A NEMA 17 stepper drives the toothed belt of a tray shuttle and must hang at the end of a 10 mm deck. Its shaft lies level, across the belt's run, 5 mm above the deck's underside. Two M4 screws come down through the deck 35 and 51 mm from the shaft, toward the shuttle; the deck ends 27 mm from the shaft. The motor has a 22 mm pilot and M3 threads on a 31 mm square, and weighs 0.55 kg. The belt pulls with up to 60 N toward the deck, its middle 10.5 mm outside the mount's face; its tension is set at the other end. 120 a year.

Since the belt is tensioned elsewhere, this mount can be fixed. I mill it in one piece from 8 mm thick 6061: a 42 mm wide face for the motor, and a tail 14 mm high that reaches under the deck.

The tail's top has two blind M4 threads, 16 mm apart, in the middle of its thickness. The belt pulls 14.5 mm to one side of them, so each screw resists 60 x 14.5 / 16 = 54 N sideways and 30 N along the pull, 62 N together, which its clamping friction holds easily. Where tail meets face, the same moment gives 870 / (14 x 8² / 6) = 6 MPa.

A 22.1 mm bore centres the motor on its pilot. The four M3 heads are sunk 3.5 mm into the pulley side, which keeps them clear of the belt and leaves 4.5 mm of metal under each. The face starts 6 mm beyond the deck's end.

The model, in CadQuery:

```python
"""Motor plate, drawn where it stands in the cell: z is up, and the shuttle lies toward -x.

The shaft runs along y at x = 403, z = 62; the deck's underside is at z = 57, and the mount's pulley side at y = 41.
"""

from math import ceil
import cadquery as cq

EAST = (1, 0, 0)
NORTH = (0, 1, 0)
PITCH = {2: 0.4, 2.5: 0.45, 3: 0.5, 4: 0.7, 5: 0.8, 6: 1.0, 8: 1.25, 12: 1.75}
CLEAR = {2: 2.4, 2.5: 2.9, 3: 3.4, 4: 4.5, 5: 5.5, 6: 6.6, 8: 9.0, 12: 13.5}
COUNTERBORE = {2: (4.5, 2.5), 3: (6.0, 3.5), 4: (8.0, 4.5), 5: (9.5, 5.5), 6: (11.0, 7.0), 8: (14.0, 8.5)}  # across, deep
DECK_Z = 57
DECK_T = 10
DECK_MID = DECK_Z + DECK_T / 2
BELT_Y = 51.5
PULLEY_W = 19
DRIVE_X = 403
MOUNT_Y = BELT_Y - PULLEY_W / 2 - 1
MOUNT_T = 8
MOUNT_SCREWS = (352, 368)
NEMA, NEMA_PILOT, NEMA_HOLES = 42, 22, 31  # NEMA 17

DRIVE = cq.Workplane(cq.Plane(origin=(DRIVE_X, MOUNT_Y, DECK_MID), xDir=EAST, normal=NORTH))  # z along the shaft
UNDERSIDE = cq.Workplane("XY", origin=(0, 0, DECK_Z))
MOUNT_SPOTS = [(x, MOUNT_Y - MOUNT_T / 2) for x in MOUNT_SCREWS]


def tapped(places, m, engaged):
    """A blind thread for a screw that goes in so far, with the tap drill's hole beyond it."""
    thread = ceil(engaged + 1.5 * PITCH[m])
    drill = round((m - PITCH[m]) * 20) / 20
    return places.cboreHole(drill, m, thread, thread + ceil(2 * PITCH[m]))


x, half, tail = DRIVE_X, NEMA / 2, MOUNT_SCREWS[0] - 8
west, east = x - half, x + half
bottom, top = DECK_MID - half - 6, DECK_MID + half

plate = (
    cq.Workplane("XZ", origin=(0, MOUNT_Y, 0))
    .moveTo(tail, DECK_Z - 14)
    .lineTo(west - 6, DECK_Z - 14)
    .tangentArcPoint((6, -6))
    .tangentArcPoint((2, -2))  # the two radii take up the whole step
    .lineTo(east - 3, bottom)
    .tangentArcPoint((3, 3))
    .lineTo(east, top - 3)
    .tangentArcPoint((-3, 3))
    .lineTo(west + 3, top)
    .tangentArcPoint((-3, -3))
    .lineTo(west, DECK_Z + 4)
    .tangentArcPoint((-4, -4))
    .lineTo(tail, DECK_Z)
    .close()
    .extrude(MOUNT_T)
)

plate = plate.copyWorkplane(DRIVE).hole(NEMA_PILOT + 0.1)
plate = (
    plate.copyWorkplane(DRIVE)
    .rect(NEMA_HOLES, NEMA_HOLES, forConstruction=True)
    .vertices()
    .cboreHole(CLEAR[3], *COUNTERBORE[3])
)
plate = tapped(plate.copyWorkplane(UNDERSIDE).pushPoints(MOUNT_SPOTS), 4, 6)

result = plate
```
